Two thin plastic half-shells close sideways round a robot's column. At the narrow neck, the front seam must stay shut and in line, with nothing to see from outside. Design the piece that goes inside each half; 4 a year, one design for both.

- The neck is a cylinder, 163.2 mm across inside, with a 4 mm ABS wall. It is straight for 40 mm of height.
- The halves meet at the robot's middle plane, and each edge should stop 0.4 mm short of it.
- In the front half of the neck, column and cables reach out to a radius of 45 mm.
- No tool or hand reaches the place once the halves are together. They close by a push from the sides and open by a pull.
- Edges may step by about 0.3 mm at most.
- There is no load beyond the shell's own spring and a visitor's hand.

With no access, the catch has to close by itself. Each block holds a 12 × 5 mm magnet, a pin and a socket. The magnets draw the halves together, and the pins line them up.

The block is 20 × 18 × 30 mm, with its outer face curved to the neck's inside, where it is bonded. It reaches inward to about 64 mm from the axis, clear of the cables. Its flat face lies on the middle plane, so the blocks meet first and keep the shell's edges 0.4 mm back.

The pin is 10.5 mm above the middle and the socket 10.5 mm below. Turned upside down, the same piece fits the other half. A 4 mm pin in a 4.5 mm socket leaves 0.25 mm of play, and its tip is tapered.

The magnet sits 0.2 mm deep, so plastic takes the knock. One block's magnet is glued in with its north pole outward and the other's with its south pole outward; set alike, they would push the halves apart. Sintered PA12 gives the curve, pin and pockets without a mould.

CAD program (CadQuery, mm):

```python
"""Neck catch."""

import math
import cadquery as cq


def sin(degrees):
    return math.sin(math.radians(degrees))


def cos(degrees):
    return math.cos(math.radians(degrees))


WALL = 4
FOOT_R = 260
SHOULDER_Z = 554
PAWN = [(50, 135), (220, 152), (-9, 45), (3, None), (15, 160), (-155, 90), (40, None), (-8, 11), (80, None), (22, 177), (45, None), (-14, 50), (20, None)]
CATCH = (20, 18, 30)
CATCH_PIN = (4, 6)
CATCH_PIN_Z = 10.5
MAGNET = (12, 5)


def pawn_corner(count):
    """Radius and height of the outline after that many of its arcs and straights."""
    r, z, heading = FOOT_R, SHOULDER_Z, 90
    for size, to in PAWN[:count]:
        if to is None:
            r, z = r + size * cos(heading), z + size * sin(heading)
        else:
            r, z, heading = r + size * (sin(to) - sin(heading)), z + size * (cos(heading) - cos(to)), to
    return r, z


NECK_R = pawn_corner(6)[0]
NECK_CATCH_Y = WALL - NECK_R + CATCH[1] / 2


def catch(y):
    """The left one of a pair, about the middle of its face, which lies at y, in front of the robot's axis; the right one is the same, upside down."""
    (length, depth, height), (pin_d, pin_l) = CATCH, CATCH_PIN
    face = cq.Workplane("YZ", origin=(0, y, 0))
    pin = face.center(0, CATCH_PIN_Z).circle(pin_d / 2).extrude(-pin_l).faces("<X").edges().chamfer(1)
    pin_hole = face.center(0, -CATCH_PIN_Z).circle((pin_d + 0.5) / 2).extrude(pin_l + 1)
    magnet_pocket = face.circle((MAGNET[0] + 0.3) / 2).extrude(MAGNET[1] + 0.2)
    return (
        cq.Workplane("XY")
        .box(length, 2 * depth, height, centered=(False, True, True))
        .translate((0, y - depth / 2, 0))
        .union(pin)
        .cut(pin_hole)
        .cut(magnet_pocket)
    )


result = catch(NECK_CATCH_Y).intersect(cq.Workplane("XY").cylinder(CATCH[2], NECK_R - WALL))
```
